Inside a drone battery, a 0.29 kg management board has to sit above the cells, and the lid's screws need something to bite on. Measure from the middle of the cells' top, in mm. The plastic case is 121 wide inside. Eight M4 screws come in through lid and case at x = ±42 and ±98 on both long sides, 19.5 up. The board takes M4 screws at x = 28 and 124, y = 8 and 44. A 6 mm foam pad lies on the cells, and their terminals, 20 in diameter, stand at x = -150. One of them carries a fuse, 26 in diameter, that stands from 6 to 28 up. When the pack is lifted with a jerk, the eight screws share 430 N. 600 a year.

Both jobs fit in one channel: a floor for the board, and two upright lips that stand against the case walls and hold the nuts. Plastic bosses would leave the lifting load on threads in plastic. Here each screw, with about 54 N on it, clamps lid, case and metal together.

The channel is 120.8 mm wide, 0.1 mm short of each wall, and its floor rests on the pad. The lips are 21 mm high, with holes for pressed-in M4 nuts. It is 298 mm long and starts at x = -128, which leaves 12 mm to the terminals and 9 mm to the fuse. The nuts set the lips' height: their holes need 6.9 mm to the upper edge, or the edge may bulge. Lips 20 mm high would leave 6.5 mm. At 21 mm there are 7.5 mm, of which 0.6 mm is for the bends' tolerance.

5052-H32 sheet, 1.21 mm thick, bends cleanly to a 1.5 mm radius. The floor's four holes are cut by laser with the blank. Those in the lips are drilled after bending, so the bends' tolerance doesn't shift them.

The part in build123d (millimetres):

```python
"""Board tray. z = 0 lies 12 mm above the cells' top."""

import math
from collections import namedtuple
from build123d import *

Y = Vector(0, 1, 0)
Z = Vector(0, 0, 1)
SIDES = (1, -1)
G1 = 33.25  # ISO 228 G1 pipe thread, not used in this part
PITCH = {3: 0.5, 4: 0.7, 5: 0.8, 6: 1.0, 8: 1.25, 10: 1.5, G1: 2.309}
CLEAR = {3: 3.4, 4: 4.5, 5: 5.5, 6: 6.6, 8: 8.4}
CORE = {**{d: d - pitch for d, pitch in PITCH.items()}, G1: 30.5}  # tap drills
CLINCH_HOLE = {4: 5.4, 5: 6.4}
Bore = namedtuple("Bore", "at along d depth kind")


def bores(points, along, d, depth, kind="drill"):
    return [Bore(Vector(p), Vector(along).normalized(), d, depth, kind) for p in points]


def rod(at, along, d, length):
    return Solid.make_cylinder(d / 2, length, Plane(Vector(at), z_dir=Vector(along)))


def drilled(table):
    """The room that a table of holes takes; a blind thread has three pitches of core hole under it."""
    rooms = []
    for h in table:
        room = rod(h.at - h.along * 0.3, h.along, h.d, h.depth + (0.3 if "blind" in h.kind else 0.6))
        rooms.append(room.fuse(rod(h.at, h.along, CORE[h.d], h.depth + 3 * PITCH[h.d])) if h.kind == "blind tap" else room)
    return rooms


def outline(points, radius=0, plane=Plane.XY):
    """A closed wire through (u, v) or (u, v, radius), its corners rounded."""
    corners = []
    for k, p in enumerate(points):
        before, here, after = (Vector(*q[:2]) for q in (points[k - 1], p, points[(k + 1) % len(points)]))
        a, b, r = (before - here).normalized(), (after - here).normalized(), p[2] if len(p) > 2 else radius
        half = math.radians(a.get_angle(b)) / 2
        corners.append([here + a * (r / math.tan(half)), here + (a + b).normalized() * (r / math.sin(half) - r), here + b * (r / math.tan(half))] if r else [here])
    edges = []
    for corner, following in zip(corners, corners[1:] + corners[:1]):
        if len(corner) == 3:
            edges.append(Edge.make_three_point_arc(*corner))
        if (following[0] - corner[-1]).length > 1e-6:
            edges.append(Edge.make_line(corner[-1], following[0]))
    return plane.location * Wire(edges)


def shape(points, radius=0, plane=Plane.XY):
    area = sum(p[0] * q[1] - q[0] * p[1] for p, q in zip(points, [*points[1:], points[0]]))
    return Face(outline(points if area > 0 else points[::-1], radius, plane))


def strip(points, thickness, radius):
    """The section of a bent strip: one face runs through the points, the metal lies to its left."""
    ways = [(Vector(*b) - Vector(*a)).normalized() for a, b in zip(points, points[1:])]
    near, far = [], []
    for k, p in enumerate(points):
        a, b = ways[max(k - 1, 0)], ways[min(k, len(ways) - 1)]
        q, turn = Vector(*p) + Z.cross(a + b) * (thickness / (1 + a.dot(b))), a.cross(b).Z
        radii = (0, 0) if abs(turn) < 1e-9 else (radius + thickness, radius) if turn > 0 else (radius, radius + thickness)
        near.append((*p, radii[0]))
        far.append((q.X, q.Y, radii[1]))
    return shape(near + far[::-1])


BOX_T = 1.21
BOX_RADIUS = 1.5
BATTERY_HALF = (202.5, 62.5)
BATTERY_Z = (-260, 12)
BATTERY_WALL = 2
PLUG_Y = -36
PACK_SCREW_X = (-98, -42, 42, 98)
PACK_SCREW_Z = 7.5
CELL_H = 245
TAPE_T = 1
CELL_PAD_T = 6
CELL_POSTS = [Vector(-150, PLUG_Y), Vector(-150, 26)]
CELL_FLOOR = BATTERY_Z[0] + BATTERY_WALL + TAPE_T
TRAY_X, TRAY_HALF, TRAY_Z, TRAY_TOP = (-128, 170), BATTERY_HALF[1] - BATTERY_WALL - 0.1, CELL_FLOOR + CELL_H + CELL_PAD_T, 15  # the nuts' holes need 6.9 to the lips' edge
TRAY_SECTION = [(-TRAY_HALF, TRAY_TOP), (-TRAY_HALF, TRAY_Z), (TRAY_HALF, TRAY_Z), (TRAY_HALF, TRAY_TOP)]
BMS_SCREWS = [Vector(x, CELL_POSTS[1].Y + s * 18, TRAY_Z) for x in (28, 124) for s in SIDES]


def pack_holes(half, d, depth):
    return [h for s in SIDES for h in bores([(x, s * half, PACK_SCREW_Z) for x in PACK_SCREW_X], -Y * s, d, depth)]


TRAY_HOLES = pack_holes(TRAY_HALF, CLINCH_HOLE[4], BOX_T) + bores(BMS_SCREWS, Z, CLEAR[4], BOX_T)
profile = strip(TRAY_SECTION, BOX_T, BOX_RADIUS)
thickness = TRAY_X[1] - TRAY_X[0]
holes = TRAY_HOLES
plane = Plane.YZ.offset(TRAY_X[0])

with BuildPart() as part:
    with BuildSketch(plane):
        add(profile)
    extrude(amount=thickness)
    if holes:
        add(drilled(holes), mode=Mode.SUBTRACT)

result = part.part
```
